Design the frame of a pin buckle for a leather watch strap.

Datum: the axis of the bar it hangs on. That is a standard spring bar for a 20 mm buckle: body 20.1 mm long and 1.8 mm thick, with sprung 0.8 mm tips reaching 1.1 mm beyond a 20.2 mm gap. An owner must be able to press the tips in from outside to change the strap. The strap is 19.8 mm wide and its 2 mm tail runs through the frame. The tongue turns on the same bar. Its tip comes to rest 1.0 mm above the axis, from 10.5 mm out, and ends at 12.8 mm.

A 50 N pull on the strap loads the bar; allow 20 N from the tongue, pressing on the middle of the frame. It is worn against skin and cuffs, in sweat and sea water, and is handled every day. Quantity: 20,000 a year.

The frame can be flat, so it is blanked from 2 mm strip in 316 stainless, which stands sweat, then tumbled and polished. With the bar's axis at mid-thickness, the top face is 1.0 mm up, just where the tongue lands.

It is a U, open towards the strap, and the spring bar closes it. Inside it is 20.2 mm wide, 0.2 mm clear of the strap on each side. The front starts 10.5 mm from the axis and is 2.5 mm wide, so the tongue's tip ends just inside its outer edge. The tongue's 20 N bends it with 20 x 22.7/4 = 114 N·mm; on a 2.5 x 2 mm section that is about 70 MPa.

The arms are also 2.5 mm wide. A 0.9 mm hole is drilled through both in one jig, so the bar sits square and its tips can be reached from outside. Behind each hole 1.15 mm of steel remains. The outer front corners have a 3.5 mm radius, to spare cuffs.

CAD program (CadQuery, mm):

```python
"""Buckle."""

import cadquery as cq

TIP_HOLE = 0.9
BUCKLE_W = 20.2
BUCKLE_T = 2
BUCKLE_BAR = 2.5
BUCKLE_L = 10.5

opening = (
    cq.Workplane("XY")
    .box(2 * BUCKLE_L, BUCKLE_W, 2 * BUCKLE_T)
    .edges("|Z")
    .fillet(1)
)

tip_hole = cq.Workplane("XZ").circle(TIP_HOLE / 2).extrude(BUCKLE_W, both=True)

buckle = (
    cq.Workplane("XY", origin=(-1.6, 0, 0))
    .box(
        BUCKLE_L + BUCKLE_BAR + 1.6,
        BUCKLE_W + 2 * BUCKLE_BAR,
        BUCKLE_T,
        centered=(False, True, True),
    )
    .edges("|Z and >X")
    .fillet(3.5)
    .cut(opening)
    .edges("|Z and <X")
    .fillet(1)
    .cut(tip_hole)
)

result = buckle
```
